This plate lies on the back of a right hand and carries four finger drives, a wrist mount and a thumb arm; 30 are needed a year. From its top, x forward and y to the thumb: each drive has two steel feet 104.5 mm apart, 10 mm long and 11.6 mm wide, bent up along both sides with an outer radius of 2.7 mm, with M3 nuts; the rear feet are at (0, -32.5), (2, -12.5), (2, 12.5) and (0.5, 32.5), fanned by -4.6, -3.2, 1.2 and 5.6°. The wrist mount, 27 × 15 mm about x = -18, sits 4 mm up, with an 8 mm wide, 7 mm deep keel of aluminium 6061-T6 from x = -27.5 to 36 (end centres) and M3 threads at -27.5, -8.5 and 36. The arm's M5 stud enters at (60, 62, 26.5) from the thumb side, with up to 1.5 N m. Two 20 mm straps pull at x = 14 and 88, the latter with 50 N. Each drive thrusts with 42 N, up to 31 mm above the top. Skin and a pad lie below.

Four drives at once bend the plate with 4 × 42 × 34 mm = 5,700 N mm. At 109 mm width, 6 mm of solid PLA see about 9 MPa before seats and holes are counted. It is printed flat, skin side down, which lets the arm's post grow as one with the plate and leaves no joint to work loose. The post is 15 mm square, with a 6 mm bore for the stud's insert: less its rounded corners and the bore's bevels, 1.5 N m give 1,500 / 294 = 5.1 MPa across its layers there. A 30 × 19 mm plinth spreads that into the plate.

The tab swells by 4 mm under the wrist mount, so the 8.4 mm groove for the keel still has 3 mm of plate beneath it. The 50 N at the front strap bend the tab with 50 × 92.5 = 4,600 N mm where the mount ends. The aluminium keel can take all of that at 4,600 / 65 = 71 MPa, well below the 240 MPa at which it yields. Seats 0.6 mm deep stop the steel feet from turning on their single screws. Screw heads are sunk 0.4 mm below the skin side, whose rim is bevelled by 2 mm. Strap slots of 23 × 3 mm pass the 20 mm tape.

The model, in FreeCAD:

```python
"""Dorsal plate."""

import math
import FreeCAD as App
import Part
from FreeCAD import Vector

SPAN = 104.5  # between the two feet of a drive
LEAD_IN = 0.3
FINGERS = {"Little": (0, -32.5, -4.6), "Ring": (2, -12.5, -3.2), "Middle": (2, 12.5, 1.2), "Index": (0.5, 32.5, 5.6)}  # rear foot's x and y, fan angle
BRACKET_T = 1.5
BRACKET_IN = 8.6
BRACKET_L = 10
BRACKET_OUT = BRACKET_IN + 2 * BRACKET_T
SEAT_DEPTH, SEAT_PLAY = 0.6, 0.3
SEAT = (BRACKET_L + 2 * SEAT_PLAY, BRACKET_OUT - 2 + 2 * SEAT_PLAY)  # clocks a bracket by its ends and the foot of its bends
M3_CLEAR = 3.4
M3_SINK = 6.72
SUNK = 0.4
PLATE_T, PLATE_EDGE, SKIN_EDGE = 6, 0.8, 2  # the skin side is bevelled back from the rim
PLATE = [(-34.5, 11, 4), (-6.5, 15.5, 5), (-6.5, 43, 6), (30, 51, 60), (62, 54.5, 120), (109.5, 54.5, 8), (114, 14, 60)]
SLOT_L, SLOT_W = 23, 3
SLOTS = {"Wrist": (14, 41.3, 12.4), "Palm": (88, 48.5, 0)}  # x, y and angle, on both edges
MOUNT_X = -18
MOUNT_BOSS = 4
MOUNT_SCREWS = 19
BOSS_FOOT, BOSS_TOP = [(-33.5, 10, 3.5), (-4, 14.5, 1.5)], [(-32, 7.7, 6), (-4.2, 7.7, 1)]  # the tab swells up to the wrist mount
KEEL_W, KEEL_H, KEEL_PLAY, TONGUE_SCREW_X = 8, 7, 0.2, 36
KEEL = (MOUNT_X - MOUNT_SCREWS / 2, TONGUE_SCREW_X)  # the centres of its round ends
POST_X, POST_Y, POST_W, POST_H, POST_R, POST_STUD_Z = 60, 54.5, 15, 32.5, 2.5, 26.5
POST_BEVEL, POST_SINK = 1.5, 1  # round its top, and round the end of the arm's stud
PLINTH, PLINTH_H, POST_ROOT = (30, 19), 7, 1.5
INSERT_WALL = 0.5
STUD_THREAD = 5


def rounded(corners, z):
    """A closed wire at height z within corners (x, y, radius)."""
    points = [Vector(x, y, z) for x, y, r in corners]
    arcs = []
    for i, (x, y, r) in enumerate(corners):
        corner = points[i]
        back = (points[i - 1] - corner).normalize()
        ahead = (points[(i + 1) % len(points)] - corner).normalize()
        half = back.getAngle(ahead) / 2
        reach = r / math.tan(half)
        inward = (back + ahead).normalize()
        arcs.append((corner + back * reach, corner + inward * (r / math.sin(half) - r), corner + ahead * reach))
    edges = []
    for i, (start, middle, end) in enumerate(arcs):
        edges.append(Part.Arc(start, middle, end).toShape())
        edges.append(Part.LineSegment(end, arcs[(i + 1) % len(arcs)][0]).toShape())
    return Part.Wire(edges)


def prism(wire, height):
    return Part.Face(wire).extrude(Vector(0, 0, height))


def post_corners(length, width, r):
    """The corners of a rectangle centred on the arm post."""
    x, y = length / 2, width / 2
    return [(POST_X + i * x, POST_Y + j * y, r) for i, j in ((-1, -1), (1, -1), (1, 1), (-1, 1))]


def slot(length, width, z):
    """A closed wire at height z, round at both ends, centred and along x."""
    r = width / 2
    x = length / 2 - r
    return Part.Wire([
        Part.LineSegment(Vector(-x, -r, z), Vector(x, -r, z)).toShape(),
        Part.Arc(Vector(x, -r, z), Vector(x + r, 0, z), Vector(x, r, z)).toShape(),
        Part.LineSegment(Vector(x, r, z), Vector(-x, r, z)).toShape(),
        Part.Arc(Vector(-x, r, z), Vector(-x - r, 0, z), Vector(-x, -r, z)).toShape(),
    ])


def edges_at(shape, z):
    """The edges centred at height z."""
    return [e for e in shape.Edges if abs(e.CenterOfMass.z - z) < 0.001]


def rims(part, d):
    """The round edges of that diameter."""
    return [e for e in part.Edges if isinstance(e.Curve, Part.Circle) and math.isclose(e.Curve.Radius, d / 2, abs_tol=0.001)]


def both_sides(half):
    return [(x, -y, r) for x, y, r in half] + half[::-1]


def finger_place(name):
    x, y, fan = FINGERS[name]
    return App.Placement(Vector(x, y, 0), App.Rotation(Vector(0, 0, 1), fan))


def slot_place(name, side):
    """A strap slot's middle on the plate's top; its -y points to the edge."""
    x, y, angle = SLOTS[name]
    return App.Placement(Vector(x, side * y, 0), App.Rotation(Vector(0, 0, 1), side * angle + (180 if side > 0 else 0)))


def bracket_places(digit):
    return [digit, digit * App.Placement(Vector(SPAN, 0, 0), App.Rotation())]


MOUNT_HOLES = [(MOUNT_X + side * MOUNT_SCREWS / 2, 0) for side in (-1, 1)]
SEATS = [place for name in FINGERS for place in bracket_places(finger_place(name))]
PLATE_HOLES = [(place.Base.x, place.Base.y) for place in SEATS] + MOUNT_HOLES + [(TONGUE_SCREW_X, 0)]

# the swelling under the wrist mount
boss = Part.makeLoft([rounded(both_sides(BOSS_FOOT), 0), rounded(both_sides(BOSS_TOP), MOUNT_BOSS)], True, True)

# the plate itself
plate = prism(rounded(both_sides(PLATE), -PLATE_T), PLATE_T)
ear = prism(rounded(post_corners(*PLINTH, 4), -PLATE_T), PLATE_T)  # the ear under the arm post
plate = plate.fuse(ear).removeSplitter()
plate = plate.makeChamfer(PLATE_EDGE, edges_at(plate, 0))
plate = plate.makeChamfer(SKIN_EDGE, edges_at(plate, -PLATE_T))

# a plinth spreads the arm's moment into the plate
plinth = prism(rounded(post_corners(*PLINTH, 4), -PLATE_T / 2), PLATE_T / 2 + PLINTH_H)

# the arm post is one with the plate, so that nothing at its foot can work loose
post = prism(rounded(post_corners(POST_W, POST_W, POST_R), PLINTH_H), POST_H - PLINTH_H)
post = plinth.fuse(post).removeSplitter()
root = [
    e for e in edges_at(post, PLINTH_H)
    if abs(e.CenterOfMass.x - POST_X) < POST_W / 2 + 0.01 and abs(e.CenterOfMass.y - POST_Y) < POST_W / 2 + 0.01
]
post = post.makeFillet(POST_ROOT, root)
post = post.makeChamfer(POST_BEVEL, edges_at(post, POST_H))
post = post.cut(Part.makeCylinder(STUD_THREAD / 2 + INSERT_WALL, POST_W, Vector(POST_X, POST_Y - POST_W / 2, POST_STUD_Z), Vector(0, 1, 0)))
for end, size in ((0, POST_SINK), (-1, LEAD_IN)):
    rim = sorted(rims(post, STUD_THREAD + 2 * INSERT_WALL), key=lambda e: e.CenterOfMass.y)[end]
    post = post.makeChamfer(size, [rim])

plate = plate.fuse(boss).removeSplitter()
plate = plate.fuse(post).removeSplitter()

strap_slot = prism(slot(SLOT_L, SLOT_W, -PLATE_T), PLATE_T)
for name in SLOTS:
    for side in (-1, 1):
        plate = plate.cut(strap_slot.transformed(slot_place(name, side).toMatrix()))

seat = Part.makeBox(SEAT[0], SEAT[1], SEAT_DEPTH, Vector(-SEAT[0] / 2, -SEAT[1] / 2, -SEAT_DEPTH))
for place in SEATS:
    plate = plate.cut(seat.transformed(place.toMatrix()))

# the groove for the mount's keel
groove_w = KEEL_W + 2 * KEEL_PLAY
groove = prism(slot(KEEL[1] - KEEL[0] + groove_w, groove_w, MOUNT_BOSS - KEEL_H), KEEL_H)
plate = plate.cut(groove.translated(Vector(sum(KEEL) / 2, 0, 0)))

sink_r = M3_SINK / 2 + SUNK
screw_hole = Part.makeCylinder(M3_CLEAR / 2, PLATE_T + MOUNT_BOSS).fuse(Part.makeCone(sink_r, M3_CLEAR / 2, sink_r - M3_CLEAR / 2))
for x, y in PLATE_HOLES:
    plate = plate.cut(screw_hole.translated(Vector(x, y, -PLATE_T)))

result = plate
Part.show(result)
```
